Please design the leg that carries a rover's middle wheel from its bogie pivot. Take x along the leg from the pivot's axis and z away from the body. The pivot block's socket runs from x = 18 to 48 mm, the wheel drive's from 133 to 163 mm; both are bored 22.2 mm. M4 screws come through their outer faces at 28, 40, 141 and 153 mm.

The motor's 4.5 mm lead runs outside, behind the leg. Its clip sits at x = 100 mm, 30° round from the -z side toward -y, on one M4 screw. The wheel's axle is at 198 mm and carries up to 221 N, 96 mm outboard of the leg, plus 14 N m from the drive. The leg stands 59° from vertical. We build four a year, for dusty ground and rain.

The worst bending is at the pivot block's mouth: 221 N x 128 mm = 28 N m, plus 14 N m of drive torque. On a 22 x 3 mm tube, with a section modulus of 753 mm³, 42 N m gives 56 MPa. The wheel's offset brings it to about 62 MPa, far below the yield of 6061-T6.

The 3 mm wall also gives the clip's M4 thread about four turns, so the clip needs no nut or insert. A thinner wall would carry the load but give the screw fewer turns.

The tube is sawn to 145 mm, which fills both 30 mm sockets. It is bonded in with epoxy, because welding would soften it where it is most stressed. Four 4.2 mm holes in the outer face, 10 and 22 mm from each end, take the screws' tips and hold the wheel's axle square while the glue sets. They are drilled and the clip's hole tapped in one jig.

The part in build123d (millimetres):

```python
"""Inner bogie tube. Here x starts at the tube's end in the pivot block, 18 mm from the pivot's axis."""

from build123d import *

LONG_ARM, SHORT_ARM, OUTER_ARM, INNER_ARM = 425, 175, 230, 198
TUBE_D, TUBE_WALL = 22, 3  # wall
SOCKET_DEPTH = 30
SOCKET_SCREWS, PEG_HOLE = (10, 22), 4.2  # from the tube's end; their tips clock it while the epoxy sets, and stop short of its bore
ROCKER_REACH = 48
KNUCKLE_REACH = 52
BOGIE_REACH = 48
COLLAR_REACH = 65
LEAD_SLOT = (25, 12)
LEAD_EXITS = {"Long rocker tube": 295, "Short rocker tube": 85}  # these slots, from the rocker pivot
LEAD_CLIPS, CLIP_TURN = {"Long rocker tube": 318, "Outer bogie tube": 100, "Inner bogie tube": 100}, 30  # M4 for a clip: from the tube's pivot, round from its back
BASE = (Align.CENTER, Align.CENTER, Align.MIN)
TUBES = {"Long rocker tube": LONG_ARM - ROCKER_REACH - COLLAR_REACH + 2 * SOCKET_DEPTH,
         "Short rocker tube": SHORT_ARM - ROCKER_REACH - KNUCKLE_REACH + 2 * SOCKET_DEPTH,
         "Outer bogie tube": OUTER_ARM - BOGIE_REACH - COLLAR_REACH + 2 * SOCKET_DEPTH,
         "Inner bogie tube": INNER_ARM - BOGIE_REACH - COLLAR_REACH + 2 * SOCKET_DEPTH}


def holes(places, d, start, end, plane=Plane.XY):
    """Holes square to a plane, from start to end above it."""
    with Locations(*[plane * Pos(x, y, start) for x, y in places]):
        Cylinder(d / 2, end - start, align=BASE, mode=Mode.SUBTRACT)


def slot_outline(length, width, plane=Plane.XY):
    with BuildSketch(plane) as sketch:
        SlotOverall(length, width)
    return sketch.sketch


def tube_holes(name, face):
    """For the tips of the socket screws: in the outer face at both ends; the short rocker tube also has them in its inner face, at the end away from its pivot."""
    start, end = list(SOCKET_SCREWS), [TUBES[name] - at for at in SOCKET_SCREWS]
    return start + end if face > 0 else end if name == "Short rocker tube" else []


def lead_slot_x(name):
    return LEAD_EXITS[name] - ROCKER_REACH + SOCKET_DEPTH


def clip_seat(name):
    """Where a clip is screwed to a tube; z points out of its wall."""
    return Pos(X=LEAD_CLIPS[name] - (ROCKER_REACH if name in LEAD_EXITS else BOGIE_REACH) + SOCKET_DEPTH) * Rot(X=180 - CLIP_TURN) * Pos(Z=TUBE_D / 2)


name = "Inner bogie tube"

with BuildPart() as tube:
    with BuildSketch(Plane.YZ):
        Circle(TUBE_D / 2)
        Circle(TUBE_D / 2 - TUBE_WALL, mode=Mode.SUBTRACT)
    extrude(amount=TUBES[name])
    holes([(x, 0) for x in tube_holes(name, 1)], PEG_HOLE, 0, TUBE_D)
    if tube_holes(name, -1):
        holes([(x, 0) for x in tube_holes(name, -1)], PEG_HOLE, -TUBE_D, 0)
    if name in LEAD_EXITS:
        extrude(Pos(X=lead_slot_x(name)) * slot_outline(*LEAD_SLOT), -TUBE_D, mode=Mode.SUBTRACT)
    if name in LEAD_CLIPS:
        holes([(0, 0)], 4, -TUBE_D / 2, 0, Plane(clip_seat(name)))  # M4

result = tube.part
```
